Both ends of a clamping lever's swing are set by this part, which stands in a steel plate 13 mm thick, 22.9 mm from the lever's axis. The lever is 14 mm wide and 4 mm thick. Because it rides on a screw, it arrives 5.6 to 9.6 mm above the plate at one end of its swing and 9 to 13 mm at the other, and it should be free to turn about 308° between them. A careless pull presses it against the part with 1.1 kN. The position must never shift, since it sets the clamping force. One per holder makes 1,500 a year.

The free angle fixes the thickness: a body 6 mm across flats, beside a 14 mm lever at 22.9 mm, leaves about 308°. Hexagon bar of that size gives broad sides for the lever to meet. It stands 15 mm out of the plate, so the lever, at 13 mm at most, stays below the 1 mm end chamfer.

Below it a round shank of 5.525 mm is pressed 12 mm into a 5.5 mm reamed hole, until the hexagon's underside seats on the plate. No thread can work loose.

The worst load acts 11 mm up: 1,100 x 11 = 12,100 N mm, over a shank modulus of 16.6 mm³, gives about 730 MPa. Tempered bar, at 750 MPa yield, would have no margin. So the 42CrMo4 pin is hardened to 45 HRC after turning, and its shank is ground to the press fit.

CAD program (CadQuery, mm):

```python
"""Stop pin."""

import math

import cadquery as cq

EDGE, BODY_EDGE = 0.6, 1  # chamfers of the shank's lower end; of the hexagon's top
STOP_AF = 6
STOP_L = 15
STOP_SHANK_D = 5.525
STOP_SHANK_L = 12


def hexagon(across_flats, length):
    across_corners = across_flats / math.cos(math.pi / 6)
    return cq.Workplane("XY").polygon(6, across_corners).extrude(length)


shank = (
    cq.Workplane("XY")
    .circle(STOP_SHANK_D / 2)
    .extrude(-STOP_SHANK_L)
    .faces("<Z")
    .edges()
    .chamfer(EDGE)
)

pin = (
    cq.Workplane("XY")
    .circle((STOP_AF + 1) / 2)
    .extrude(STOP_L)
    .faces(">Z")
    .edges()
    .chamfer(BODY_EDGE)
    .intersect(hexagon(STOP_AF, STOP_L))
    .union(shank)
)

result = pin
```
